A small 12 V motor drives a gearbox through this pinion, at up to 3,750 rpm unloaded, with 0.08 N m at its rated load and 0.138 N m at stall, in either direction; 5,000 a year, in grease. Its shaft is 4 mm across and stands 9 mm out of the motor's boss, and over the last 2.2 mm it is 3.7 mm across with a flat 1.4 mm from the axis. The mating steel wheel has 30 teeth of module 0.8 (shift −0.35), lies 16.8 mm from the shaft, and covers it from 0.2 to 5.2 mm behind the tip.

With 30 teeth opposite and 16.8 mm between the axes, module 0.8 leaves 12 teeth. So few would be undercut at a 20° pressure angle unless shifted by at least (17 − 12)/17 = 0.29. I use +0.35, which matches the wheel's −0.35.

Sintered steel suits a toothed piece with a stepped, flatted bore, since all of it is pressed in one stroke. It is then hardened, as these teeth meet most often. The load is small: 138/4.8 = 29 N on a tooth at stall.

The bore does two things. For 3.6 mm it is round, ground to 3.98 mm, and pressed on the 4 mm shaft, which centres the pinion and holds it in place. The last 2.2 mm fit over the flat with slight play and carry the torque if the press fit slips.

At 5.8 mm wide, the teeth stand past the wheel on both sides, so small errors along the shaft do no harm.

CAD program (CadQuery, mm):

```python
"""Motor pinion. Z = 0 is its end toward the motor; the shaft's tip is level with its other end, at Z = 5.8."""

import math
import cadquery as cq

PINION = (0.8, 12, 0.35)
PRESSURE_ANGLE = 20
THINNING = 0.06  # off each tooth, for backlash
PINION_W = 5.8
PINION_BORE = 3.98
PINION_SEAT_L = 3.6
PINION_KEY = (3.8, 1.45)


def polar(radius, angle):
    return radius * math.cos(math.radians(angle)), radius * math.sin(math.radians(angle))


def flatted(d, flat, z):
    """A shaft's section with one flat, toward +X."""
    half = math.sqrt((d / 2) ** 2 - flat**2)
    return (
        cq.Workplane("XY", origin=(0, 0, z))
        .moveTo(flat, -half)
        .lineTo(flat, half)
        .threePointArc((-d / 2, 0), (flat, -half))
        .close()
    )


def gear_outline(module, teeth, shift, half_turned=False):
    """Involute teeth with round roots. A tooth lies on +X, or a gap if half_turned."""
    pressure, step = math.radians(PRESSURE_ANGLE), 360 / teeth
    pitch = module * teeth / 2
    base, tip, root = pitch * math.cos(pressure), pitch + module * (1 + shift), pitch - module * (1.25 - shift)
    foot = max(base, root + 0.35 * module)

    def half_width(radius):
        roll = math.acos(base / radius)
        at_pitch = (module * (math.pi / 2 + 2 * shift * math.tan(pressure)) - THINNING) / (2 * pitch)
        return math.degrees(at_pitch + math.tan(pressure) - pressure - math.tan(roll) + roll)

    outline = cq.Workplane("XY").moveTo(*polar(foot, half_turned / 2 * step - half_width(foot)))
    for k in range(teeth):
        middle = (k + half_turned / 2) * step
        rise, fall = (
            [polar(r, middle + side * half_width(r)) for r in (foot, (foot + tip) / 2, tip)] for side in (-1, 1)
        )
        outline = (
            outline.threePointArc(rise[1], rise[2])
            .threePointArc(polar(tip, middle), fall[2])
            .threePointArc(fall[1], fall[0])
            .threePointArc(polar(root, middle + step / 2), polar(foot, middle + step - half_width(foot)))
        )
    return outline.close()


seat = cq.Workplane("XY").circle(PINION_BORE / 2).extrude(PINION_SEAT_L)
key = flatted(*PINION_KEY, PINION_SEAT_L).extrude(PINION_W - PINION_SEAT_L)

pinion = (
    gear_outline(*PINION, half_turned=True)
    .extrude(PINION_W)
    .cut(seat)  # pressed on the shaft
    .cut(key)  # loose over its flat, which drives only if the press fit slips
)

result = pinion
```
